The back of a gas cabinet, 452 mm wide, needs closing by a part that also ties the side walls together, since a lean on a guard can push the deck sideways against the base with 1 kN. Seen from the front, as distance from the centre line/height over the floor, it lies on wall flanges with M4 threads at ±211/108, 408 and 708, between base (72) and deck (744), and takes a 40 mm extract tube at −1/685, a gas inlet with 14.3 mm thread at 160/600, a mains socket (27 × 19.5, screws 40 apart) at −140/150, a 20 mm network socket at 40/150, a 25-pin socket (41.3 × 10.8, screws 47 apart) at 120/150 and an earth stud at 185/500. Indoors, service staff must reach the inlet's pipe joint, 85 mm inside, and the sockets' backs through an opening with a separate cover; 40 a year.

A flat sheet is enough, because the walls already bring the flanges that it lies on. It is laser-cut from 1.5 mm stainless 304, brushed and passivated. At 449 × 670 mm it stays 1 mm clear of base and deck.

The service opening is 250 × 400 mm, centred at height 430. Its edge passes 35 mm from the inlet's axis and 80 above the sockets', so a hand and a spanner get to both. Six holes round it take press nuts for the cover.

The opening leaves a strip of 99.5 mm on each side, and these strips carry the sideways push. Each takes half of it and bends over half the opening's height: 500 N × 200 mm / 2,090 mm³ = 48 MPa, with the hole for a press nut taken off. Stainless 304 yields at about 205.

The socket cut-outs are 0.5 mm larger than the bodies. The hole for the extract tube is only 0.3 larger, since the tube is welded in.

CAD program (build123d, mm):

```python
"""Rear panel. Its opening lets a spanner reach the inlet's face seal, and a hand the hoses and sockets."""

from build123d import *

SHEET = 1.5
CORNER_GAP = 0.3
PLINTH_TOP = 72
BODY_X = 226
BODY_TOP = 744
WALL_X = BODY_X - SHEET
SEAM_X = BODY_X - 15
REAR_HOLES = [(side * SEAM_X, z) for side in (-1, 1) for z in (108, 408, 708)]
HATCH_Z, HATCH, HATCH_LAP = 430, (250, 400), 18
HATCH_HOLES = [(i * (HATCH[0] + HATCH_LAP) / 2, k * HATCH[1] / 2) for i in (-1, 1) for k in (-1, 0, 1)]
REAR_EARTH = (185, 500)
ELBOW_OUT = 20
BLOCK = (90, 28, 25)
INLET_X = 160
INLET_Z = 600
EXHAUST_AT = (64, 685)
BULKHEAD_HOLE_D = 15
VENT_AT = (EXHAUST_AT[0] - BLOCK[0] / 2 - ELBOW_OUT, EXHAUST_AT[1])
COLLAR_D = 40
MAINS_AT, NETWORK_AT, HANDOFF_AT = (-140, 150), (40, 150), (120, 150)
MAINS_BODY, MAINS_PITCH, HANDOFF_BODY, HANDOFF_PITCH = (27, 19.5), 40, (41.3, 10.8), 47  # IEC 60320 C14 and 25-pin D-sub
CLEAR = {3: 3.4, 4: 4.5, 5: 5.5, 6: 6.6, 8: 9, 16: 17.5}
CLINCH = {4: (7.9, 5.4, 2), 5: (8.7, 6.4, 2)}
CUT = Mode.SUBTRACT


def grown(size, by):
    return size[0] + by, size[1] + by


def around(centre, offsets):
    return [(centre[0] + dx, centre[1] + dy) for dx, dy in offsets]


def pair(pitch):
    return [(-pitch / 2, 0), (pitch / 2, 0)]


with BuildPart() as panel:
    with BuildSketch(Plane.XZ):
        with Locations((0, (PLINTH_TOP + BODY_TOP) / 2)):
            RectangleRounded(2 * WALL_X, BODY_TOP - PLINTH_TOP - 2, 2)
        for d, holes in ((CLEAR[4], REAR_HOLES), (BULKHEAD_HOLE_D, [(INLET_X, INLET_Z)]), (COLLAR_D + CORNER_GAP, [VENT_AT]), (20.5, [NETWORK_AT]),
                         (CLINCH[4][1], around((0, HATCH_Z), HATCH_HOLES)), (4, [REAR_EARTH]),
                         (CLEAR[3], around(MAINS_AT, pair(MAINS_PITCH)) + around(HANDOFF_AT, pair(HANDOFF_PITCH)))):
            with Locations(*holes):
                Circle(d / 2, mode=CUT)
        for at, body in ((MAINS_AT, MAINS_BODY), (HANDOFF_AT, HANDOFF_BODY)):
            with Locations(at):
                RectangleRounded(*grown(body, 0.5), 1, mode=CUT)
        with Locations((0, HATCH_Z)):
            RectangleRounded(*HATCH, 10, mode=CUT)
    extrude(amount=SHEET)

result = panel.part
```
